We need a replaceable piece that ends elbow extension, 20 a year. Two work together, on opposite sides of the joint.

Datum: the elbow axis, with X pointing outward through the piece. It sits in a ring of 44 mm bore and 77 mm outside, in a pocket 7 mm deep and open at the rim. The pocket's solid wall is at Y = -11. Its other wall, present only beyond radius 31, is at Y = 12.3, stepping out to 14.3 beyond X = 33.

A metal finger, 8 mm wide, 6 mm thick and reaching to radius 30.5, arrives from +Y. It must stop dead when centred on X. Two degrees earlier it should touch a rubber cord, 3.5 mm across and 6 long, at radius 26, which is glued to the floor of its own pocket in the piece. The upper link's foot lies on the ring and shuts the piece's pocket. One of the foot's six M3 screws crosses that pocket at radius 34, 3 degrees toward -Y.

A wearer's push gives 1,150 N per finger, once. The piece must come out from the rim, and other versions must stop the finger up to 30 degrees earlier.

Each wearer may need a different stop angle, so the shoe is printed in sintered PA12: a new angle costs only a changed file.

The stop face lies at Y = -4, half the finger's width from the centre line. Behind it, 7 mm of nylon passes the push straight to the pocket's wall as compression. The finger covers about 39 mm² beside the cord's pocket, so 1,150 N gives 30 MPa, against about 48 MPa at break. Printed flat, the shoe is pressed along its layers.

The cord's 4 mm pocket leaves it 0.9 mm proud, with room to spread as it is pressed in. Beyond radius 31 the shoe wraps past the finger's tip with 0.5 mm to spare, and there the M3 screw passes through and locks it. A 2 mm lip seats on the pocket's step and sets the depth. A slanted nick in the rim gives a hook something to pull on.

The shoe is 6.7 mm thick. At the pocket's full 7 mm it would have no play, and one that is sintered slightly thick would hold the foot off the ring. The 6.7 mm give it the same 0.3 mm as at the wall at Y = 12.3 and still cover the finger's full 6 mm.

The part in build123d (millimetres):

```python
"""Stop shoe. Ends the extension. With the foot's screws slackened and the one through it taken out, it is drawn out sideways by its nick.

X and Y are the brief's. The piece lies from Z = -8, at the pocket's mouth under the foot, to Z = -1.3, 0.3 short of the pocket's floor.
"""

from math import cos, radians, sin
from build123d import *

STRAIGHT = -85
OVERRUN = 2
PRINT_PLAY = 0.3  # keeps a shoe that is sintered slightly thick from holding the foot off the ring
CLEAR = {2.5: 2.9, 3: 3.4, 4: 4.5}
MOUNT_CIRCLE = 68
MOUNT_ANGLES = (30, 90, 150, 210, 270, 330)
PILOT_HEIGHT = 1
FLANGE_FACE = -1.5
UPPER_FACE = -8
HUB_BACK = -7.5
FINGER_ANGLE = -60
FINGER_WIDTH = 8
LIMITER_D, LIMITER_BORE, TRACK_D = 77, 44, 62
SHOE_SETTING = 0  # the shoes are printed for their wearer: 0 to 30 degrees further from straight
SHOE_HEEL, SHOE_TOE, SHOE_LIP_FROM, SHOE_LIP, SHOE_NICK = -11, 12, 33, 2, 2
BUFFER_R = 26
BUFFER_LENGTH = 6
BUFFER_POCKET_D = 4
TRACKS = (FINGER_ANGLE, FINGER_ANGLE + 180)
SHOE_ANGLES = [track + STRAIGHT - OVERRUN for track in TRACKS]
UP = (Align.CENTER, Align.CENTER, Align.MIN)


def polar(d, angle):
    return d / 2 * cos(radians(angle)), d / 2 * sin(radians(angle))


def ring_of(d, angles):
    return [polar(d, a) for a in angles]


def rounds(places, d, z0, z1, mode=Mode.ADD):
    """Round bosses or holes along Z."""
    with Locations([(x, y, min(z0, z1)) for x, y in places]):
        Cylinder(d / 2, abs(z1 - z0), align=UP, mode=mode)


def holes(places, d, z0, z1):
    rounds(places, d, z0, z1, Mode.SUBTRACT)


def buffer_place(angle, side):
    """On a finger that stands at this angle: its face toward rising (1) or falling (-1) angles."""
    return Rot(0, 0, angle) * Location((BUFFER_R, side * FINGER_WIDTH / 2, (HUB_BACK + FLANGE_FACE) / 2), (-90 * side, 0, 0))


def shoe_window(play=0):
    """A shoe slides in along X, with its heel on the pocket's solid wall, until its lip seats."""
    toe = SHOE_TOE + play
    with BuildSketch() as window:
        Polygon((0, SHOE_HEEL), (LIMITER_D, SHOE_HEEL), (LIMITER_D, toe + SHOE_LIP), (SHOE_LIP_FROM, toe + SHOE_LIP), (SHOE_LIP_FROM, toe), (0, toe), align=None)
    return window.sketch


with BuildPart() as shoe:
    with BuildSketch(mode=Mode.PRIVATE) as track:
        Circle(TRACK_D / 2)
        with Locations((0, -FINGER_WIDTH / 2)):
            Rectangle(TRACK_D, TRACK_D, align=(Align.CENTER, Align.MIN), mode=Mode.INTERSECT)
    with BuildSketch(Plane.XY.offset(UPPER_FACE)):
        add(shoe_window())
        Circle(LIMITER_D / 2, mode=Mode.INTERSECT)
        Circle(LIMITER_BORE / 2, mode=Mode.SUBTRACT)
        add(track.sketch, rotation=SHOE_SETTING, mode=Mode.SUBTRACT)
    extrude(amount=-UPPER_FACE - PILOT_HEIGHT - PRINT_PLAY)
    with Locations(buffer_place(SHOE_SETTING + OVERRUN, -1)):
        Cylinder(BUFFER_POCKET_D / 2, BUFFER_LENGTH, align=UP, mode=Mode.SUBTRACT)
    holes(ring_of(MOUNT_CIRCLE, [a - SHOE_ANGLES[0] for a in MOUNT_ANGLES]), CLEAR[3], UPPER_FACE, 0)
    with Locations(((LIMITER_D - SHOE_NICK) / 2, SHOE_TOE / 2, (UPPER_FACE - PILOT_HEIGHT) / 2)):
        Box(2 * SHOE_NICK, SHOE_NICK, 2 * SHOE_NICK, rotation=(0, 0, -30), mode=Mode.SUBTRACT)

result = shoe.part
```
